- Outer shell of a waiter robot's right forearm, with elbow and hand in one smooth blue body. It hides the frame and takes knocks and wiping; the frame carries the tray.
- Datum: the corner where the centre lines of the frame's 25 mm square tube cross. One leg goes straight up, the other forward, rising by 2 degrees; lengths run along the latter.
- Tray board, 18 mm thick: 107 to 415 mm ahead, its underside 33.5 mm above the tube's centre line. Its edge is 19 mm outboard of that line, and it runs on to the other arm.
- Fixing: two M5 standoffs under the tube, 164 and 274 mm ahead, ending 42.5 mm below its centre line.
- Collar on the elbow: its flat underside has its middle 3.3 mm ahead of the datum and 33.3 mm above it, square to the forward leg, and is tilted 8 degrees from level with the front up. Two M5 rivet nuts for 7 mm holes go 26 mm either side.
- The bent frame must go in from above. A flat lid closes the top.
- 200 a year.

A closed, hollow body with a bent elbow can't be pulled off a core, and 200 a year won't pay for a tool in many pieces. Rotation moulding makes it in one piece without a seam to fill: PA6, 3 mm thick, opened on the mill and painted. It takes up the room's moisture before it is milled: dry PA6 grows by about 0.7%, which is 0.8 mm between the two fixing screws, and their holes allow only 0.5 mm.

The top is flat for the lid. Under it the forearm is a 110 mm wide sleeve that runs out into a slimmer hand, and its bottom wall just meets the standoffs. Two 5.5 mm holes there take the fixing screws.

Milling then opens the shell. The notch for the tray board leaves 1 mm round its edges and 0.5 mm beneath, so the board never rests on the plastic, and it is open toward the other arm. A 28 mm slot through the crook of the elbow lets the 25 mm tube down into place. The elbow ends in a flat face, tilted to suit the collar, with two 7 mm holes for the rivet nuts.

The part in build123d (millimetres):

```python
"""Right forearm. The origin lies on the flat top, 52.5 mm above the brief's datum and 6.2 mm behind it, measured square to the forward leg and along it; ahead is -y."""

import functools
import math
from bisect import bisect
from collections import namedtuple
from itertools import accumulate
from build123d import *

CUT = Mode.SUBTRACT
UP = (0, 0, 1)
AHEAD = (0, -1, 0)
BACK = (0, 1, 0)
LEFT = (1, 0, 0)
RIGHT = (-1, 0, 0)


def sin(degrees):
    return math.sin(math.radians(degrees))


def cos(degrees):
    return math.cos(math.radians(degrees))


ARM_WALL = 3
SHELL_EDGE = 5
BODY_Y = -8  # middle plane of the frame's upright leg
ARM_X = 195
CUFF_Z = 850
CUFF_H = 15
CUFF_TILT = 8
CUFF_SCREWS = (26, -26)
FOREARM_Z = 854
FOREARM_RISE = 2
HAND_ROWS = [(-433, 37, 14, 3), (-429, 39, 30, 2.8), (-418, 40, 49, 2.7), (-396, 41, 66, 2.7), (-362, 41.5, 77, 2.7), (-310, 42, 82, 2.7),
             (-200, 44, 84, 2.7), (-122, 45, 84, 2.7), (-103, 42, 80, 2.7), (-95, 34, 72, 2.7)]
SLEEVE_R, SLEEVE_DROP, SLEEVE_FROM, SLEEVE_TO = 55, 43.2, -312, -88
ELBOW_R, ELBOW_BEND, ELBOW_Y = 40, 41, 2
TRAY_Y = -267
BOARD_W = 428
BOARD_L = 308
BOARD_DROP = 19
NOTCH_PLAY = 1
NOTCH_R = 6
FRAME_SLOT = 28
TUBE_W = 25
SHELL_STUDS = (-280, -170)
RIVET_HOLE = 7  # hole in the wall
Bore = namedtuple("Bore", "at along d depth tap thread sink ream", defaults=(0, 0, 0, 0))
CLEAR = {3: 3.4, 4: 4.5, 5: 5.5, 6: 6.6, 8: 9}


def bores(holes):
    """What drill, countersink and tap take away; depths run to the drill's point."""
    solids = []
    for h in holes:
        r, point = (h.ream / 2, 0) if h.ream else (h.d / 2, 0.3 * h.d)
        mouth = [(h.sink / 2, -0.5), (h.sink / 2, 0), (r, h.sink / 2 - r)] if h.sink else [(h.tap / 2, -0.5), (h.tap / 2, h.thread), (r, h.thread)] if h.tap else [(r, -0.5)]
        half = Face(Wire.make_polygon([(u, 0, v) for u, v in [(0, -0.5), *mouth, (r, h.depth - point), (0, h.depth)]]))
        solids.append(Plane(h.at, z_dir=Vector(h.along)) * Solid.revolve(half, 360, Axis.Z))
    return solids


def through(plane, d, wall=6):
    """A hole square to a shell, at the origin of the plane."""
    return Bore(tuple(plane.origin), tuple(-plane.z_dir), d, wall + 0.4 * d)


def blended(corners, wall=0):
    """The face inside corners (u, v, blend radius), anticlockwise. With a wall its sides lie so much further in, except a side between two sharp corners, which is an axis."""
    points, edges, ends = [Vector(u, v) for u, v, _ in corners], [], []
    for k, (_, _, r) in enumerate(corners):
        after = (k + 1) % len(points)
        p, q = (points[k] - points[k - 1]).normalized(), (points[after] - points[k]).normalized()
        turn = p.cross(q).Z
        insets = [wall if r or corners[i][2] else 0 for i in (k - 1, after)]
        corner = points[k] + (q * insets[0] - p * insets[1]) / turn
        reach = r and (r - wall * math.copysign(1, turn)) * math.tan(math.radians(p.get_angle(q)) / 2)
        ends.append((corner - p * reach, corner + q * reach))
        if r:
            edges.append(Edge.make_tangent_arc(ends[-1][0], p, ends[-1][1]))
    return Face(Wire(edges + [Edge.make_line(ends[k - 1][1], ends[k][0]) for k in range(len(ends))]))


def section(z, x0, x1, y0, y1, n):
    """A closed curve at height z, from x0 to x1 and y0 to y1, widest at y = 0. n: 2 is an ellipse, 3 is fuller."""
    points = []
    for k in range(32):
        c, s = -sin(k * 11.25), cos(k * 11.25)
        r = (abs(c) ** n + abs(s) ** n) ** (-1 / n)
        points.append(((x0 + x1 + (x1 - x0) * r * c) / 2, r * s * (y1 if s > 0 else -y0), z))
    return Wire([Edge.make_spline(points, periodic=True, parameters=list(range(33)))])


def faired(rows, count):
    """Rows at even steps, on curves that pass through the given rows without overshoot."""
    steps = [math.hypot(b[0] - a[0], max(abs(v - u) for u, v in zip(a[1:5], b[1:5]))) for a, b in zip(rows, rows[1:])]
    rates = [[(v - u) / h for u, v in zip(a, b)] for a, b, h in zip(rows, rows[1:], steps)]
    slopes = [rates[0], *([2 * p * q / (p + q) if p * q > 0 else 0 for p, q in zip(a, b)] for a, b in zip(rates, rates[1:])), rates[-1]]
    starts, out = [0, *accumulate(steps)], []
    for i in range(count):
        s = i * starts[-1] / (count - 1)
        k = min(bisect(starts, s), len(steps)) - 1
        h = steps[k]
        t = (s - starts[k]) / h
        out.append([(1 + 2 * t) * (1 - t) ** 2 * a + t * (1 - t) ** 2 * h * p + t * t * (3 - 2 * t) * b + t * t * (t - 1) * h * q
                    for a, b, p, q in zip(rows[k], rows[k + 1], slopes[k], slopes[k + 1])])
    return out


def sculpted(rows, wall=0, count=22):
    """A smooth solid through rows (z, x0, x1, y0, y1, n); with a wall, the room that an even wall leaves inside it."""
    fine, sections = faired(rows, 50 * (count - 1) + 1), []
    first, last = rows[0][0], rows[-1][0]
    for row in fine[::50]:
        z = first + wall + (row[0] - first) * (1 - 2 * wall / (last - first))
        near = [(r, math.sqrt(max(wall ** 2 - (r[0] - z) ** 2, 0))) for r in fine if abs(r[0] - z) <= wall + 1e-6]
        sections.append(section(z, *(way * min(way * r[i] - gap for r, gap in near) for i, way in ((1, -1), (2, 1), (3, -1), (4, 1))), row[5]))
    return Solid.make_loft(sections)


def behind(plane, wall=0):
    """All that lies more than one wall behind the plane."""
    return Solid.make_box(3000, 3000, 2000, Plane(plane.from_local_coords((-1500, -1500, -2000 - wall)), plane.x_dir, plane.z_dir))


CUFF = Plane((ARM_X, 0, CUFF_Z), LEFT, (0, sin(CUFF_TILT), cos(CUFF_TILT)))  # the upper arm's lower end
FOREARM = Plane((0, 0, FOREARM_Z), LEFT, (0, sin(FOREARM_RISE), cos(FOREARM_RISE)))  # the top of both forearms


@functools.cache
def forearm_body(wall=0):
    """Hand, sleeve and elbow, under the flat top at z = 0."""
    sleeve = [(0, SLEEVE_FROM - 12, 0), (SLEEVE_R - 26, SLEEVE_FROM - 12, 5), (SLEEVE_R, SLEEVE_FROM + 4, 12), (SLEEVE_R, SLEEVE_TO - 10, 24), (12, SLEEVE_TO + 24, 5), (0, SLEEVE_TO + 24, 0)]
    lean = CUFF_TILT - FOREARM_RISE
    cuff = CUFF.from_local_coords((-ARM_X, ELBOW_Y - BODY_Y, -CUFF_H)) + Vector(0, BODY_Y, 0)
    mouth = Plane(FOREARM.to_local_coords(cuff), LEFT, (0, sin(lean), cos(lean)))
    centre = mouth.from_local_coords((0, -ELBOW_BEND, 0))
    with BuildPart() as body:
        add(Plane((0, 0, 3), RIGHT, BACK) * sculpted([(y, -w, w, -deep - 3, 20, n) for y, w, deep, n in HAND_ROWS], wall, 30))
        revolve(Pos(0, 0, -SLEEVE_DROP) * Rot(0, -90, 0) * blended(sleeve, wall), Axis((0, 0, -SLEEVE_DROP), BACK))
        add(behind(Plane.XY, wall), mode=Mode.INTERSECT)
        with BuildPart() as elbow:
            with BuildSketch(Plane(centre - Vector(0, 0, ELBOW_BEND), UP, AHEAD), mode=Mode.PRIVATE) as pipe:
                Circle(ELBOW_R - wall)
            revolve(pipe.sketch, Axis(centre, LEFT), 90)
            extrude(pipe.sketch, 80 - wall)
            add(behind(mouth, wall), mode=Mode.INTERSECT)
            fillet(elbow.faces().filter_by(GeomType.PLANE).sort_by(Axis.Z)[-1].edges(), SHELL_EDGE - wall)
    return body.part


def notch_outline(side):
    """The seat of the tray board, open toward the other arm."""
    x, y = BOARD_W / 2 + NOTCH_PLAY - ARM_X, BOARD_L / 2 + NOTCH_PLAY
    return [(side * u, TRAY_Y + v, NOTCH_R) for u, v in [(-SLEEVE_R - 12, -y), (x, -y), (x, y), (-SLEEVE_R - 12, y)]][::side]


def slot_outline():
    """The way in for the arm frame."""
    y0, y1 = TRAY_Y + BOARD_L / 2 - 20, BODY_Y + TUBE_W / 2 + 6
    return [(-FRAME_SLOT / 2, y0, 4.5), (FRAME_SLOT / 2, y0, 4.5), (FRAME_SLOT / 2, y1, 4.5), (-FRAME_SLOT / 2, y1, 4.5)]


SLOT_DEEP = 40
ELBOW_SEATS = [Plane(FOREARM.location.inverse() * Pos(-ARM_X, BODY_Y) * CUFF.location * Pos(x, 0, -CUFF_H)) for x in CUFF_SCREWS]
FOREARM_HOLES = [*(Bore((0, y, -SLEEVE_DROP - SLEEVE_R), UP, CLEAR[5], 7) for y in SHELL_STUDS), *(through(seat, RIVET_HOLE) for seat in ELBOW_SEATS)]


@functools.cache
def make_left_forearm():
    with BuildPart() as forearm:
        add(forearm_body())
        add(forearm_body(ARM_WALL), mode=CUT)
        extrude(Pos(0, 0, -BOARD_DROP - NOTCH_PLAY / 2) * blended(notch_outline(1)), 30, dir=UP, mode=CUT)
        extrude(Pos(0, 0, -SLOT_DEEP) * blended(slot_outline()), 50, dir=UP, mode=CUT)
        add(bores(FOREARM_HOLES), mode=CUT)
    return forearm.part


with BuildPart() as forearm:
    add(mirror(make_left_forearm(), Plane.YZ, mode=Mode.PRIVATE))

result = forearm.part
```
